On a robot's turntable, a harness of three cables (16, 12 and 5 mm) must be gripped before it loops across to the moving arm. The grip is a slit rubber grommet made for a 40 mm hole in a 5 mm panel, with its centre 94 mm above a machined flat. Measured from the point below that centre on the panel's front face, two M6 threads lie 27 mm along the cables' direction, one 8 mm to the left and one 22 mm to the right. The harness arrives with its connectors fitted and has to be laid in, not threaded through. Allow for a 200 N snatch along the cables, and for splashes and glaze mist. Build 400 a year.

One L-shaped piece of 4.76 mm stainless sheet does the job. It suits the grommet's 5 mm groove and needs no paint in the mist. Laser cutting and a single bend need no special tool at 400 a year.

The upright is 72 mm wide and 124 mm high, with the 40 mm hole centred at 94 mm. An 18 mm slot runs from the hole out through the top. The cables drop in one at a time, the thickest with 2 mm to spare, and the slit grommet then closes round them.

A 200 N pull at 94 mm bends the foot of the upright with 18.8 N·m. Its section, 72 x 4.76² / 6 = 272 mm³, sees 69 MPa, about a third of the yield strength. The inside bend radius is 5 mm. The 42 mm foot leaves 15 mm from the screw holes' centres to its edge, and the upper corners are rounded to 12 mm.

CAD program (OpenSCAD, mm):

```openscad
// Harness bracket.

$fn = 96;
eps = 0.01;

CLEARANCE = 6.6;  // M6

BRACKET_SIZE = [72, 42, 124];
BRACKET_POINTS = [[-8, 27], [22, 27]];
BRACKET_EYE = 94;
BRACKET_SLOT = 18;
BRACKET_T = 4.76;
BRACKET_BEND = 5;
BRACKET_CORNER = 12;
GROMMET_HOLE = 40;

width = BRACKET_SIZE[0];
foot = BRACKET_SIZE[1];
height = BRACKET_SIZE[2];
t = BRACKET_T;

function arc(centre, r, from, to, steps = 24) =
    [for (i = [0:steps])
        let (a = from + (to - from) * i / steps)
        centre + r * [cos(a), sin(a)]];

// The bent sheet from the side: y across, z up.
module side_profile() {
    bend = BRACKET_BEND + t;
    polygon(concat(
        arc([bend, bend], bend, 180, 270),
        [[foot, 0], [foot, t]],
        arc([bend, bend], BRACKET_BEND, 270, 180),
        [[t, height + eps], [0, height + eps]]
    ));
}

// The upright from the front: x across, z up.
module front_profile() {
    difference() {
        hull() {
            translate([-width / 2, -eps])
                square([width, 1]);
            for (side = [-1, 1])
                translate([side * (width / 2 - BRACKET_CORNER), height - BRACKET_CORNER])
                    circle(r = BRACKET_CORNER);
        }
        translate([0, BRACKET_EYE])
            circle(d = GROMMET_HOLE);
        // the harness drops in from above
        translate([-BRACKET_SLOT / 2, BRACKET_EYE])
            square([BRACKET_SLOT, height - BRACKET_EYE + 1]);
    }
}

difference() {
    intersection() {
        rotate([90, 0, 90])
            linear_extrude(height = width + 2, center = true)
                side_profile();
        translate([0, foot + 1, 0])
            rotate([90, 0, 0])
                linear_extrude(height = foot + 2)
                    front_profile();
    }
    for (p = BRACKET_POINTS)
        translate([p[0], p[1], -eps])
            cylinder(d = CLEARANCE, h = t + 2 * eps);
}
```
